Each corner of a delivery robot's base carries a light. This part covers the light at one corner and its diagonal opposite. Origin: on the ground under the robot's middle; x forward, y left, z up, in mm.

- It sits in a recess 2 deep and 22 high, centred at z 189, and must finish flush with the shell.
- The recess starts with a round end at y 86 on the front face, follows the corner of 77 outer radius, and ends on the side at x 176. That end leans back 0.4 for each mm of height.
- Behind it is an opening 4 smaller all round.
- Six LEDs, 12 apart, shine from a flat board, 19 to 27 behind. They should not show as points.
- The base holds a lithium pack, so the cover must resist flame as well as knocks from luggage.
- 6,000 a year.

The cover has to spread light, take knocks and resist flame, all in 2 mm. Opal flame-retardant polycarbonate does the three together; acrylic would spread the light as well, but it burns and cracks.

The piece curves round a corner and has one round and one slanting end, so it is injection moulded at its full 2 mm thickness and needs no bending. The outer face continues the shell's curve, with a radius of 77 mm at the corner.

I leave 0.6 mm all round in the recess, which makes the lens 20.8 mm high. That gap also clears what remains of the gate on the lower edge, so the gate needs no hand finishing. A rim of 3.4 mm still lies on the seat for bonding, and no screws or clips cast shadows. The LEDs are at least one and a half times their own spacing behind the opal wall, so their spots run together.

The model, in CadQuery:

```python
"""Left lens."""

import math
import cadquery as cq

LENGTH, WIDTH = 490, 416
BOW, CORNER = 1750, 75  # radii of the four sides and the four corners
BOW_SHIFT = 18  # each half of a side has its centre this far past the middle, for draft
SWELL = 2  # the base stands this far outside the cabinet
FAR = 300  # clear of the outline, for cutters
LENS_X, LENS_Y, LENS_Z, LENS_H, LENS_T, LENS_RAKE = 176, 86, 189, 22, 2, 0.4
LENS_GAP = 0.6  # round a lens in its seat; it clears the gate's vestige on the lower edge


def side_y(x, inset=0):
    """Half width of the outline at x."""
    return WIDTH / 2 - BOW + math.sqrt((BOW - inset) ** 2 - (abs(x) + BOW_SHIFT) ** 2)


def end_x(y, inset=0):
    """Half length of the outline at y."""
    return LENGTH / 2 - BOW + math.sqrt((BOW - inset) ** 2 - y * y)


def corner_centre():
    x = y = 0
    for _ in range(10):
        x, y = end_x(y, CORNER), side_y(x, CORNER)
    return cq.Vector(x, y)


def column(inset, z0, z1):
    """A quarter of the outline, drawn up from z0 to z1: half an end, a corner arc and half a side."""
    centre, r = corner_centre(), CORNER - inset
    to_a = (centre - cq.Vector(LENGTH / 2 - BOW, 0)).normalized()
    to_b = (centre - cq.Vector(-BOW_SHIFT, WIDTH / 2 - BOW)).normalized()
    a = centre + to_a * r
    b = centre + to_b * r
    middle = centre + (to_a + to_b).normalized() * r
    return (
        cq.Workplane("XY", origin=(0, 0, z0))
        .lineTo(end_x(0, inset), 0)
        .threePointArc((end_x(a.y / 2, inset), a.y / 2), (a.x, a.y))
        .threePointArc((middle.x, middle.y), (b.x, b.y))
        .threePointArc((b.x / 2, side_y(b.x / 2, inset)), (0, side_y(0, inset)))
        .close()
        .extrude(z1 - z0)
    )


def ring(outer, inner, z0, z1):
    return column(outer, z0, z1).cut(column(inner, z0 - 1, z1 + 1))


def lens_zone(grow=0):
    """The room of one corner light, open toward the robot's end: round at its inner tip, raked on the side."""
    h = LENS_H / 2 + grow
    x = LENS_X - grow
    rake = [
        (x - 20 * LENS_RAKE, LENS_Z + 20),
        (x + 20 * LENS_RAKE, LENS_Z - 20),
        (FAR, LENS_Z - 20),
        (FAR, LENS_Z + 20),
    ]
    return (
        cq.Workplane("XY")
        .box(FAR, FAR, 2 * h, centered=(False, False, True))
        .edges("|X")
        .fillet(h - 2)
        .translate((0, LENS_Y - grow, LENS_Z))
        .intersect(cq.Workplane("XZ").polyline(rake).close().extrude(2 * FAR, both=True))
    )


result = ring(-SWELL, LENS_T - SWELL, LENS_Z - 20, LENS_Z + 20).intersect(lens_zone(-LENS_GAP))
```
